A folding arm carries one motor and one leg of a small drone. Datum: hinge axis at mid-height; x toward the motor, z up, mm.
- Fork gap 11.6; an 8 diameter bush turns on the post.
- Two 4 mm balls at radius 7 press on steel plates flush with the fork's faces, one down at 20°, one up at 62°. At each stop they sit in 90° cones, 5 wide, whose centres lie 6° past it. Their springs are 4 wide, 7.8 long.
- Stops meet the flanks at y −10 (x 4.5–13) and y 4.5 (x 21–29).
- Motor axis (172.7, −5). The base, 21 wide, sits at z 1, with a 10.95 spigot and four M2 on a 16 circle. Its 26.6 ring spins from z 5 up. Air must pass.
- A leg's 27.3 head enters from below at z −15, on two 2.2 screws 17.6 apart. The leg, 23.5 wide, slopes toward the hinge from z −9.5, inside the pod, swung 6° to −y, with the screws abreast across it. Its upper face, on which the pod bears above z −15, lies 11.9 from the motor's axis at z −9.5, 18 at z −15 and 56 at z −49.
- A glued carbon tube, 8 × 6 × 153, takes the bending and holds five wires, which leave round the post.
- Lift 6.7 N, torque 0.11 N·m.
- 150 yearly.

Alone, a nylon beam this size would bend about 6 mm at full lift, so the shape is built round the carbon tube. The beam is 10 × 11 mm with an 8.3 mm bore, which leaves room for glue. The tube slides in through a window behind the hinge and ends 15 mm short of the motor's axis.

The root widens to 14.5 mm so that its two flanks meet the two stops. The knuckle is 21 mm across and 11 mm high, for 0.3 mm of play at each face. The ball pockets go 10.1 mm deep and leave a 0.9 mm floor. A slot round the post lets the wires out.

The motor sits in a 30.5 mm pod, bored to 28.3 mm, so the ring turns with 0.85 mm to spare. Slots in its floor pass air.

Bores that cross and pockets on both faces suit sintered PA12. Bush seat and motor seat are machined afterwards, the latter in one set-up from the pod's axis.

The part in CadQuery (millimetres):

```python
"""Left front arm."""

from math import atan2, cos, degrees, hypot, radians, sin, sqrt, tan
import cadquery as cq

LOWER, UPPER = -1, 1

HINGE = (49, 20)  # x, y of the left hinge
ROTOR = (151, 159.5)  # x, y of the left rotor
LEVEL = 49  # height of the arm's middle
SKEW = 6  # the leg's heading against the arm's
FOOT = 56  # the foot's outer edge, from the rotor's axis
KNEE = 18  # the leg's upper face at the height of the pod's lower rim
ARM_OFFSET = 5  # the arm's middle lies beside its hinge
ARM_W, ARM_H, ARM_R = 10, 11, 3
SPAR_BORE = 6
SPAR_SEAT = 8.3
SPAR_END = 15
SPAR_MOUTH = -2.5  # behind the hinge, where the spar's seat is opened through the knuckle's rim and leaves it a square lip 1 thick
ROOT_W, ROOT_L, ROOT_TAPER = 14.5, 38, 9
POD_RISE = 18  # the pod's rim above the arm's middle
GAP = 0.2  # between printed pieces
KNUCKLE_R = 10.5
END_PLAY = 0.3
FORK_H = ARM_H + 2 * END_PLAY
BUSH_D = 8
BALL_D, BALL_R, BALL_POCKET, BALL_ANGLES = 4, 7, 4.2, {LOWER: 20, UPPER: 62}  # one ball runs on each plate, in grease
RAMP_D = 5
RAMP_SLOPE = 45
DETENT_LEAD = 6  # each cone lies this many degrees past its stop, so that the ball presses the arm against the stop
BALL_SEAT = BALL_D / 2 / cos(radians(RAMP_SLOPE)) - (RAMP_D / 2 - BALL_R * radians(DETENT_LEAD)) * tan(radians(RAMP_SLOPE))  # the ball's centre off its plate
DETENT_SPRING = dict(wire=0.7, outer=4, active_coils=6, free_length=9.6, fitted_length=7.8)  # 20 to 31 N; without friction the pair gives 0.29 N m at the stop and 0.34 at most
RACE_R, RACE_H, RACE_MOUTH = 5.2, 4.8, (76, 112, 232)  # the wires' way round the post: it opens at these angles on the rim and at the root, and ends at the last
# The pod and its leg, measured from the pod's rim on the motor's axis; +x points to the leg
POD_D, POD_H, POD_WALL = 30.5, 33, 1.4
POD_FLOOR = (-19.5, -17)
POD_BORE, POD_BORE_DEPTH, MOTOR_HOLE = 28.3, 14.5, 2.4  # 0.85 clear of the magnet ring; cut in one set-up with the motor's seat, pilot and screw holes
SADDLE_R, SADDLE_TOP, SADDLE_HALF, SADDLE_BLEND = 17.5, -7, 50, 1.5
CAP_H = 7
POD_VENT_R, POD_VENTS = 10.8, [(28, 44), (108, 62), (190, 62), (288, 44)]  # arcs in the motor's seat: start, span
LEG_SCREWS, POST_R = [(0, 8.8), (0, -8.8)], 2.4  # they hold cap, light board and leg to two posts in the pod
LEG_W = 23.5
EAR_TOP = -27.5
BASE_PILOT = 11
BASE_PCD = 16
PILOT = 1.7


def turned(profile, start=0, span=360):
    """A profile of (radius, height) turned about z."""
    solid = cq.Workplane("XZ").polyline(profile).close().revolve(span, (0, 0, 0), (0, 1, 0))
    return solid.rotate((0, 0, 0), (0, 0, 1), start)


def ring(radii, z, start=0, span=360):
    return turned([(radii[0], z[0]), (radii[1], z[0]), (radii[1], z[1]), (radii[0], z[1])], start, span)


def polar(r, angle):
    return r * cos(radians(angle)), r * sin(radians(angle))


def centred(size):
    return -size / 2, size / 2


def leg_face(z):
    """How far the leg's upper face lies from the rotor's axis at a height below the pod's rim."""
    floor = -LEVEL - POD_RISE
    return FOOT + (KNEE - FOOT) * (z - floor) / (-POD_H - floor)


def knee_room(width):
    """What the pod gives up for the leg, whose upper face it bears on."""
    low, high = -POD_H - CAP_H - 1, EAR_TOP + GAP
    return (
        cq.Workplane("XZ")
        .polyline([(0, low), (leg_face(low), low), (leg_face(high), high), (0, high)])
        .close()
        .extrude(width / 2, both=True)
    )


def pod():
    outer, inner, low = POD_D / 2, POD_D / 2 - POD_WALL, -POD_H
    saddle = turned(
        [
            (inner + 0.5, low - CAP_H),
            (SADDLE_R, low - CAP_H),
            (SADDLE_R, SADDLE_TOP - 0.8),
            (SADDLE_R - 0.8, SADDLE_TOP),
            (inner + 0.5, SADDLE_TOP),
        ],
        -SADDLE_HALF,
        2 * SADDLE_HALF,
    )
    wall = turned([(inner, 0), (outer - 0.4, 0), (outer, -0.4), (outer, low + 0.4), (outer - 0.4, low), (inner, low)])
    part = (
        saddle.cut(knee_room(POD_D))
        .union(wall)
        .cut(knee_room(LEG_W + 2 * GAP))
        .cut(cq.Workplane("XY").circle(POD_BORE / 2).extrude(-POD_BORE_DEPTH))
    )
    # Motor seat with its air slots, and the posts that the leg is screwed to and leans on
    seat = (
        cq.Workplane("XY", origin=(0, 0, POD_FLOOR[0]))
        .circle(inner + 0.5)
        .circle(BASE_PILOT / 2)
        .polarArray(BASE_PCD / 2, 45, 360, 4)
        .circle(MOTOR_HOLE / 2)
        .extrude(POD_FLOOR[1] - POD_FLOOR[0])
    )
    for start, span in POD_VENTS:
        seat = seat.cut(ring((POD_VENT_R, inner - GAP), POD_FLOOR, start, span))
    part = part.union(seat)
    for x, y in LEG_SCREWS:
        r = hypot(x, y)
        post = (
            cq.Workplane("XY", origin=(0, 0, EAR_TOP))
            .moveTo(inner + 0.4, -POST_R)
            .lineTo(r, -POST_R)
            .threePointArc((r - POST_R, 0), (r, POST_R))
            .lineTo(inner + 0.4, POST_R)
            .close()
            .moveTo(r, 0)
            .circle(PILOT / 2)
            .extrude(POD_FLOOR[0] - EAR_TOP)
        )
        part = part.union(post.rotate((0, 0, 0), (0, 0, 1), degrees(atan2(y, x))))
    return part


def arm_section(x, width, height, radius, y=-ARM_OFFSET):
    """A rounded section of the arm, to be placed on the YZ plane."""
    return cq.Sketch().rect(width, height).vertices().fillet(radius).moved(cq.Location((y, 0, x)))


def spring_foot():
    """Where the detent spring's end coil meets the ball, from the arm's middle."""
    bore = DETENT_SPRING["outer"] - 2 * DETENT_SPRING["wire"]
    return BALL_SEAT - FORK_H / 2 + sqrt(BALL_D**2 - bore**2) / 2


def folding_arm():
    """The arm that folds anticlockwise, about its hinge; +x runs toward the pod."""
    length = sqrt((ROTOR[0] - HINGE[0]) ** 2 + (ROTOR[1] - HINGE[1]) ** 2 - ARM_OFFSET**2)
    half = ARM_H / 2
    root_y = -ARM_OFFSET - ARM_W / 2 + ROOT_W / 2
    slim, flare = ROOT_L + ROOT_TAPER, length - SADDLE_R - 2
    yz = cq.Workplane("YZ")
    part = (
        cq.Workplane("XY")
        .circle(KNUCKLE_R)
        .extrude(half, both=True)
        .union(yz.placeSketch(arm_section(0, ROOT_W, ARM_H, ARM_R, root_y)).extrude(ROOT_L))
    )
    taper = cq.Workplane("YZ").placeSketch(
        arm_section(ROOT_L, ROOT_W, ARM_H, ARM_R, root_y),
        arm_section(slim, ARM_W, ARM_H, ARM_R),
    ).loft()
    beam = cq.Workplane("YZ").placeSketch(arm_section(slim, ARM_W, ARM_H, ARM_R)).extrude(flare - slim)
    neck = cq.Workplane("YZ").placeSketch(
        arm_section(flare, ARM_W, ARM_H, ARM_R),
        arm_section(length - POD_D / 2 + 0.6, ARM_W + 2.5, ARM_H + 3, ARM_R + 1),
    ).loft()
    part = part.union(taper).union(beam).union(neck)
    part = part.union(pod().rotate((0, 0, 0), (0, 0, 1), 180 + SKEW).translate((length, -ARM_OFFSET, POD_RISE)))
    # The seam between the arm and the saddle
    part = part.edges(
        cq.selectors.BoxSelector(
            (length - SADDLE_R - 1, -ARM_OFFSET - ARM_W, -half - 2),
            (length - POD_D / 2, -ARM_OFFSET + ARM_W, half + 2),
            boundingbox=True,
        )
    ).fillet(SADDLE_BLEND)
    # The spar's seat, open behind the hinge, the wires' hole into the pod and their mouth round the post
    part = part.cut(
        cq.Workplane("YZ", origin=(-KNUCKLE_R, -ARM_OFFSET, 0))
        .circle(SPAR_SEAT / 2)
        .extrude(length - SPAR_END + KNUCKLE_R)
    )
    part = part.cut(
        cq.Workplane("YZ", origin=(length - SPAR_END, -ARM_OFFSET, 0))
        .circle(SPAR_BORE / 2)
        .extrude(SPAR_END - POD_VENT_R + 1)
    )
    part = part.cut(
        cq.Workplane("XY", origin=(-KNUCKLE_R, -KNUCKLE_R, -SPAR_SEAT / 2))
        .box(SPAR_MOUTH + KNUCKLE_R, KNUCKLE_R - ARM_OFFSET, SPAR_SEAT, centered=False)
    )
    rim, root, last = RACE_MOUTH
    part = part.cut(ring((RACE_R, KNUCKLE_R + 1), centred(RACE_H), root, last - root))
    part = part.cut(
        cq.Workplane("XY")
        .polyline([polar(RACE_R, root), polar(KNUCKLE_R + 1, rim), polar(KNUCKLE_R + 2, root)])
        .close()
        .extrude(RACE_H / 2, both=True)
    )
    # Bush seat and detent pockets
    part = part.cut(
        turned([(0, -half), (BUSH_D / 2 + 0.3, -half), (BUSH_D / 2, 0.3 - half), (BUSH_D / 2, half), (0, half)])
    )
    depth = half + spring_foot() + DETENT_SPRING["fitted_length"]
    for end, angle in BALL_ANGLES.items():
        x, y = polar(BALL_R, angle)
        part = part.cut(cq.Workplane("XY", origin=(x, y, end * half)).circle(BALL_POCKET / 2).extrude(-end * depth))
    return part


result = folding_arm()
```
